A robot's cables cross its shoulder in an open, cast duct, and this cover keeps knocks, mist and glass splinters off them. Measured from the shoulder axis, the duct's flat rim is 15 mm wide and has round ends of radius 76 mm at (0, 0) and 57 mm at (−136, −140), joined by a bulging arc of radius 205 at the lower right and a hollow one of radius 80 at the upper left. Its M5 threads, 12 mm deep, are at (33, 60), (−52, 44), (−78, −44), (−144, −91), (−178, −166), (−112, −189), (−32, −164), (39, −96) and (68, −8); the harness needs 30 mm of free height above the rim along the middle, and 400 covers are made a year.

A domed kidney with no load but knocks suits a sand casting in A356 at 400 a year. The outside follows the duct's rim and rounds inward to a crown 45 mm above the joint. The hollow rises to 40 mm, so the harness has its 30 mm, and the roof is 5 mm thick.

At the joint the wall is 15 mm wide, like the rim, which gives a gasket its full width. The sides lean inward all the way up, so the pattern draws without a loose piece.

The nine screws go through 6 mm of metal. Their heads sit in 9.5 mm counterbores that break out through the sloping side, where a key reaches them straight from above. An M5 × 16 then has 10 mm of thread in the duct. Only the joint is faced.

The part in build123d (millimetres):

```python
"""Duct cover."""

import math
from functools import cache
from typing import NamedTuple
from build123d import *

CLEARANCE = {3: 3.4, 4: 4.5, 5: 5.5, 6: 6.6, 8: 9, 10: 11, 12: 13.5, 16: 18, 20: 22}
COUNTERBORE = {4: 8, 5: 9.5, 6: 11, 8: 15, 10: 18, 12: 20, 16: 40}
STOCK = 3  # machining stock on castings
X, Y, Z = Vector(1, 0, 0), Vector(0, 1, 0), Vector(0, 0, 1)


class Holes(NamedTuple):
    """Like holes that go down from a face. A counterbore stands on that face, sink high."""
    face: Plane
    spots: list
    d: float
    depth: float
    kind: str = "drilled"
    through: bool = True
    screw: int = 0
    sink: float = 0
    pitch: float = 0
    passage: float = 0  # how deep the drill of a port goes


class Recess(NamedTuple):
    """A seat or pocket that stands on its floor: round about one corner, or rounded about several."""
    floor: Plane
    corners: list
    radius: float
    depth: float
    lead: float = 0


def face(way, at, x=0, y=0, z=0):
    """The plane that looks along an axis and crosses it at that coordinate."""
    origin = Vector(x, y, z) + Vector(*(abs(v) for v in way)) * at
    return Plane(origin, x_dir=Y if way.X else X, z_dir=way)


def grid(length, width, x=0, y=0):
    return [(x + u * length / 2, y + v * width / 2) for u, v in ((1, 1), (-1, 1), (-1, -1), (1, -1))]


def clear(plane, spots, screw, depth, sink=0):
    return Holes(plane, spots, CLEARANCE[screw], depth, screw=screw, sink=sink)


def pocket(floor, length, width, radius, depth):
    return Recess(floor, grid(length - 2 * radius, width - 2 * radius), radius, depth)


def steps(start, *lands):
    """Points of a stepped profile: each land is (diameter, the z where it ends)."""
    begins = [start, *(end for _, end in lands)]
    return [point for (d, end), begin in zip(lands, begins) for point in ((d, begin), (d, end))]


SHOULDER_OUT, SHOULDER_UP = 150, 465
TUNNEL_AT = (14, 325)
DUCT_FOOT = (TUNNEL_AT[0] - SHOULDER_OUT, TUNNEL_AT[1] - SHOULDER_UP)
DUCT_HEAD, DUCT_TAIL, DUCT_BACK, DUCT_THROAT = 76, 57, 205, 80  # radii
DUCT_SPOTS = [(33, 60), (-52, 44), (-78, -44), (-144, -91), (-178, -166), (-112, -189), (-32, -164), (39, -96), (68, -8)]
DUCT_COVER_ROWS = [(0, -STOCK), (1.2, 5), (5, 11), (12, 22), (18, 35), (28, 43), (42, 45)]  # inset, z
DUCT_COVER_ROOM = [(15, -STOCK - 1), (16, 12), (19, 26), (24, 35), (32, 39), (44, 40)]
DUCT_COVER = {"joint": pocket(face(-Z, 0, -60, -60), 320, 320, 10, STOCK + 1), "screws": clear(face(Z, 6), DUCT_SPOTS, 5, 6, 30)}


def even(rows, count):
    """Rows at even steps, on curves that pass through the given ones and never overshoot them."""
    spans = [math.hypot(b[0] - a[0], max(abs(v - u) for u, v in zip(a[1:], b[1:]))) for a, b in zip(rows, rows[1:])]
    rates = [[(v - u) / h for u, v in zip(a, b)] for a, b, h in zip(rows, rows[1:], spans)]
    slopes = [rates[0], *([2 * p * q / (p + q) if p * q > 0 else 0 for p, q in zip(a, b)] for a, b in zip(rates, rates[1:])), rates[-1]]
    out = []
    for i in range(count):
        s, k = i * sum(spans) / (count - 1), 0
        while k < len(spans) - 1 and s > spans[k]:
            s, k = s - spans[k], k + 1
        t, h = s / spans[k], spans[k]
        out.append([(1 + 2 * t) * (1 - t) ** 2 * a + t * (1 - t) ** 2 * h * p + t * t * (3 - 2 * t) * b + t * t * (t - 1) * h * q for a, b, p, q in zip(rows[k], rows[k + 1], slopes[k], slopes[k + 1])])
    return out


def stacked(outline, rows, count=12):
    """A smooth solid along Z through an outline that changes from row to row."""
    return Solid.make_loft([outline(*row) for row in (even(rows, count) if len(rows) > 2 else rows)])


def duct_outline(inset, z):
    head, tail = Vector(0, 0, z), Vector(*DUCT_FOOT, z)
    span, way = (tail - head).length, (tail - head).normalized()

    def flank(radius):
        """Start, middle and end of the arc that touches both round ends; hollow if its radius is negative."""
        a, b, sense = radius - DUCT_HEAD, radius - DUCT_TAIL, math.copysign(1, radius)
        along = (a * a - b * b + span * span) / (2 * span)
        centre = head + way * along + way.cross(Z) * math.sqrt(a * a - along * along)
        return [centre + (spot - centre).normalized() * (sense * (radius - inset)) for spot in (head, (head + tail) / 2, tail)]

    back, throat, arc = flank(DUCT_BACK), flank(-DUCT_THROAT), Edge.make_three_point_arc
    return Wire([arc(back[0], head - way * (DUCT_HEAD - inset), throat[0]), arc(*throat), arc(throat[2], tail + way * (DUCT_TAIL - inset), back[2]), arc(*back[::-1])])


def rounded(corners, radius, plane=Plane.XY):
    """The sketch that lies within radius of a point, a line or a convex polygon."""
    with BuildSketch(plane) as sketch:
        if len(corners) == 1:
            with Locations(*corners):
                Circle(radius)
        elif len(corners) == 2:
            SlotCenterPoint((Vector(corners[0]) + Vector(corners[1])) / 2, corners[0], 2 * radius)
        else:
            Polygon(*corners, align=None)
            offset(amount=radius)
    return sketch.sketch


def spin(outside, inside=(), at=Plane.XY, smooth=False, mode=Mode.ADD, arc=360):
    """Revolves (diameter, z) points about the Z of a plane."""
    outer = [(d / 2, z) for d, z in outside]
    inner = [(d / 2, z) for d, z in inside] or [(0, outer[0][1]), (0, outer[-1][1])]
    with BuildSketch(Plane(at.origin, x_dir=at.x_dir, z_dir=-at.y_dir)) as half:
        with BuildLine():
            Spline(*map(tuple, even(outer, 14))) if smooth else Polyline(*outer)
            Polyline(outer[-1], *inner[::-1], outer[0])
        make_face()
    revolve(half.sketch, Axis(at.origin, at.z_dir), arc, mode=mode)


def drilled_depth(holes):
    """How deep the drill's full diameter goes in a blind hole."""
    return holes.passage or holes.depth + (2 * holes.pitch or 1)


@cache
def hole_tool(*sizes):
    d, depth, kind, through, screw, sink, pitch, _ = sizes
    profile = steps(-depth - through * 0.01, (d, 0))
    if not through:
        core, end = d - (pitch or 0.2 * (kind == "reamed")), drilled_depth(Holes(None, None, *sizes))
        profile = [(0.2, -end - 0.3 * core), *steps(-end, (core, -depth)), *profile[core == d:]]
    elif kind == "tapped":
        profile = steps(-depth - 1, (d, 0))
    with BuildPart() as tool:
        spin(profile + (steps(0, (COUNTERBORE[screw], sink)) if sink else []))
    return tool.solid()


def machine(*features):
    """Cuts seats, pockets and holes out of the part that is being built."""
    for feature in features:
        if isinstance(feature, Holes):
            add([hole_tool(*feature[2:]).moved(feature.face.location * Pos(*spot)) for spot in feature.spots], mode=Mode.SUBTRACT)
        elif feature.lead:
            d, depth, lead = 2 * feature.radius, feature.depth, feature.lead
            spin([(d, 0), (d, depth - lead), (d + 2 * lead, depth)], at=feature.floor, mode=Mode.SUBTRACT)
        else:
            extrude(rounded(feature.corners, feature.radius, feature.floor), feature.depth, dir=feature.floor.z_dir, mode=Mode.SUBTRACT)


def cast_piece(outside, room, *features):
    with BuildPart() as piece:
        add(outside)
        add(room, mode=Mode.SUBTRACT)
        machine(*features)
    return piece.part


def duct_cover_bodies():
    return stacked(duct_outline, DUCT_COVER_ROWS, 20), stacked(duct_outline, DUCT_COVER_ROOM)


result = cast_piece(*duct_cover_bodies(), *DUCT_COVER.values())
```
